A flow meter hangs beside the underside of a drone's water tank, past the last place where the tank can take screws. Something has to carry it there. Positions run sideways from the aircraft's centre line, all on one straight line.

- Tank: two M5 threaded inserts at 62 and 98 mm, with flat heads 10 mm across, facing down.
- Meter: 45 g, 40 mm across with a flat top, centred at 160 mm. It has M3 threads in its top at 148 and 172 mm, and its top is level with the underside of this part.
- Hoses are pushed into the meter by hand: allow 20 N up or down at its centre.
- Free room along the tank: 35 mm to the front of the line and 38 mm to the rear.
- Splashes of cleaner. 1,000 a year.

The meter hangs 62 mm beyond the last insert, so the part is a short cantilever. A flat strip does it, laser cut from 2 mm 5052-H32 and anodised; no bend is needed, since both ends lie on one level.

The strip is 18 mm wide. It is weakest at the outer insert, where a 5.5 mm hole leaves 12.5 mm. A 20 N push gives 20 × 62 = 1,240 N mm on a section modulus of 12.5 × 2²/6 = 8.3 mm³, or 149 MPa. The sheet yields at about 190 MPa. At 1.5 mm thickness the stress would be 265 MPa, and the strip would stay bent.

It runs from 52 to 179 mm, 127 mm in all, with round ends. The two holes at the tank are 5.5 mm for M5, and the two at the meter 3.4 mm for M3.

CAD program (CadQuery, mm):

```python
"""Meter strap."""

import cadquery as cq

CLEAR = {3: 3.4, 5: 5.5}  # clearance holes by screw size
METER_X, METER_SCREW, STRAP_NUTS, STRAP_T = 160, 12, (62, 98), 2

x0, x1 = STRAP_NUTS[0] - 10, METER_X + METER_SCREW + 7

strap = (
    cq.Workplane("XY")
    .center((x0 + x1) / 2, 0)
    .slot2D(x1 - x0, 18)
    .extrude(STRAP_T)
)
strap = (
    strap.cut(
        cq.Workplane("XY")
        .pushPoints([(x, 0) for x in STRAP_NUTS])
        .circle(CLEAR[5] / 2)
        .extrude(STRAP_T)
    )
    .cut(
        cq.Workplane("XY")
        .pushPoints([(METER_X + x, 0) for x in (-METER_SCREW, METER_SCREW)])
        .circle(CLEAR[3] / 2)
        .extrude(STRAP_T)
    )
)

result = strap
```
